We need a post that holds up the plastic top covers of a warehouse robot. Datum is the top face of the frame's base plate.

The cover's seat is 176 mm above it. There an M6 screw comes down through a steel sleeve, 9 mm across, which stands on the post; the screw reaches 11 mm into it. From below, a countersunk M6 × 20 screw comes through the 5 mm base plate. At the tightest place a wheel opening in the plate begins 10 mm from the post's axis, and the post must stand wholly on the plate.

Someone leaning on a cover may push sideways at the top with 100 N. Covers come off for repairs, so the upper screw is undone often. The air is dry. Eight posts go into each robot, 4,000 a year.

Nothing here needs more than a straight bar with a thread in each end. I saw it from 16 mm round S355 to 176 mm, tap both ends M6 and zinc-plate it.

The diameter follows from the foot. A push of 100 N at the top makes 17.6 Nm, which the lower screw must hold over the post's 8 mm radius: 2.2 kN, well within an M6 screw's preload. The sleeve above is 9 mm across and stands fully on the end face. A 16 mm post also keeps 2 mm of plate between itself and the wheel opening.

Each thread is 17 mm deep, with the drill run 4 mm further. The lower screw reaches 15 mm in and the upper one 11 mm, so neither meets the thread's end. Steel threads stand the repeated undoing. Both ends are alike, so the post can't be fitted the wrong way up.

The part in OpenSCAD (millimetres):

```openscad
// Shell post.

$fn = 96;

POST_TOP = 206;
BASE_Z = 25;
BASE_T = 5;
FLOOR = BASE_Z + BASE_T;
POST_D = 16;
POST_THREAD = 17;

post_length = POST_TOP - FLOOR;
eps = 0.01;

// Stepped hole along z, up from the level 0.
module threaded_hole() {
    for (hole = [[6, POST_THREAD], [5, POST_THREAD + 4]])
        translate([0, 0, -eps])
            cylinder(d = hole[0], h = hole[1] + eps);
}

module post() {
    difference() {
        cylinder(d = POST_D, h = post_length);
        threaded_hole();
        translate([0, 0, post_length])
            mirror([0, 0, 1])
                threaded_hole();
    }
}

post();
```
